Holding down the stem's seal bush on a gate valve is this part's task; it also carries the flange for the actuator. Heights are from the bonnet's neck.

- Neck: a rounded diamond, 57 mm wide and 100 long, with M12 threads at ±38 on its long axis. An O-ring lies round the bush in a recess 40 mm wide and 3 deep, which this part's underside closes.
- Bush: bronze, pressed in. Its sleeve is 25.04 mm in diameter and ends at +37; its shoulder, 36 mm wide, pushes up at +5.3. The bush's skirt centres the whole in the neck.
- Top flange: rests at +19 and is centred by its 32 mm bore, 21 deep. The M12 screws pass through both.
- Four M10 hexagon heads under the flange, on a 102 mm circle at 45° to the screws, need a spanner.
- Loads: 13 kN upward at closing. A motor stall, 80 kN, must not let it open.
- Damp pits, −28 to 60 °C.
- 2,000 a year.

The gland bridges two screws and is pushed up in the middle. Ductile iron takes that bending without being brittle. Sand casting gives the uneven outline, so only the end faces, spigot, bores and holes are machined; epoxy protects the rest.

The bush sits in a 25 mm bore with a pocket 36.5 mm wide and 5.3 deep for its shoulder. At 13 kN the shoulder bears at about 27 MPa.

A bar 26 mm wide stands the full 19 mm high from one screw to the other. The top flange is thus supported right under the screw heads, and the clamping force runs straight down into the neck. Outside this bar and a 42 mm boss round the bush, the foot is only 7.5 mm high, which leaves the space round the four hexagon heads open for a spanner.

A spigot of 31.9 mm rises 18 mm into the top flange and centres it. The screw holes are 13 mm, since the bush does the centring.

CAD program (CadQuery, mm):

```python
"""Gland."""

from math import acos, cos, degrees, radians, sin, tan
import cadquery as cq


def polar(r, angle):
    return r * cos(radians(angle)), r * sin(radians(angle))


NECK_TOP = 277
GLAND_TOP = 296
NECK_R, NECK_END_R, NECK_REACH = 28.5, 14, 36
NECK_SCREWS, NECK_SCREW_HOLE = [(0, 38), (0, -38)], 13  # M12 screws, class 8.8 at 80 Nm; their threads in the neck are blind, clear of the water
COLLAR_T = 8
THRUST_T = 3
NECK_SEAT = 9
PILOT_D = 36
SLEEVE_D = 25
PLAY = 0.3  # end play of shafts
GLAND_H, GLAND_SEAT = GLAND_TOP - NECK_TOP, 2 * THRUST_T + COLLAR_T + PLAY - NECK_SEAT
GLAND_SPIGOT, GLAND_SPIGOT_H = 32, 18
DRAFT = 1.5


def neck_outline(inset=0):
    """The two-bolt diamond of neck and gland."""
    lean = 90 - degrees(acos((NECK_R - NECK_END_R) / NECK_REACH))
    r, end_r = NECK_R - inset, NECK_END_R - inset
    (a, b), (c, d) = polar(r, lean), polar(end_r, lean)
    return (
        cq.Workplane("XY")
        .moveTo(a, b)
        .lineTo(c, NECK_REACH + d)
        .threePointArc((0, NECK_REACH + end_r), (-c, NECK_REACH + d))
        .lineTo(-a, b)
        .threePointArc((-r, 0), (-a, -b))
        .lineTo(-c, -NECK_REACH - d)
        .threePointArc((0, -NECK_REACH - end_r), (c, -NECK_REACH - d))
        .lineTo(a, -b)
        .threePointArc((r, 0), (a, b))
        .close()
    )


def gland_casting():
    flange = neck_outline(0.7).extrude(7.5, taper=DRAFT).faces(">Z").edges().fillet(1)
    boss = cq.Workplane("XY").circle(21 + GLAND_H * tan(radians(DRAFT))).extrude(GLAND_H, taper=DRAFT)
    panel = cq.Sketch().rect(26, 98).vertices().fillet(12.9)
    bridge = cq.Workplane("XY").placeSketch(panel).extrude(GLAND_H, taper=DRAFT)
    spigot = cq.Workplane("XY", origin=(0, 0, GLAND_H)).circle((GLAND_SPIGOT - 0.1) / 2).extrude(GLAND_SPIGOT_H)
    return flange.union(boss).union(bridge).union(spigot)


result = (
    gland_casting()
    .faces("<Z")
    .workplane(origin=(0, 0, 0))
    .cboreHole(SLEEVE_D, PILOT_D + 0.5, GLAND_SEAT)
    .faces("<Z")
    .workplane(origin=(0, 0, 0))
    .pushPoints(NECK_SCREWS)
    .hole(NECK_SCREW_HOLE)
)
```
